Rain and falling leaves must stay off a laser scanner on a field robot without anything blocking its 270° view, and 80 of these covers are needed a year. With the scanner's axis as datum and X toward the middle of its view, a post behind it ends in a flat top of 26 × 60 mm centred at X −59, with M4 threads at Y ±20; the scanner's head is 70 mm in diameter and ends 12 mm below that top. The only load is the cover's own weight in jolts of 3.6 g.

The view is open on every side but the rear, so the roof can rest only on the post and must reach forward over the scanner without support. A flat plate does that and leaves the 12 mm above the head free.

It overhangs the head by 27 mm in front and 13 mm at each side, so drips fall clear of the window. Toward the rear it tapers from 96 to 64 mm, just wide enough for the post. All corners have 8 mm radii, since the plate sticks out where people walk.

In 2 mm 5052-H32 it weighs about 66 g, little for two M4 screws through 4.5 mm holes. It is laser cut and powder coated, with no folds.

The part in CadQuery (millimetres):

```python
"""Scanner roof."""

import cadquery as cq

SKIN = 2
SCANNER_SIDE = 48
SCANNER_POST = ((-59, -20), (-59, 20))
CLEAR = {3: 3.4, 4: 4.5, 5: 5.5, 6: 6.6, 8: 9, 10: 11}

result = (
    cq.Workplane("XY")
    .polyline([(-74, -32), (-30, -SCANNER_SIDE), (62, -SCANNER_SIDE), (62, SCANNER_SIDE), (-30, SCANNER_SIDE), (-74, 32)])
    .close()
    .extrude(SKIN)
    .edges("|Z")
    .fillet(8)
    .faces(">Z")
    .workplane(origin=(0, 0, SKIN))
    .pushPoints(SCANNER_POST)
    .hole(CLEAR[4])
)
```
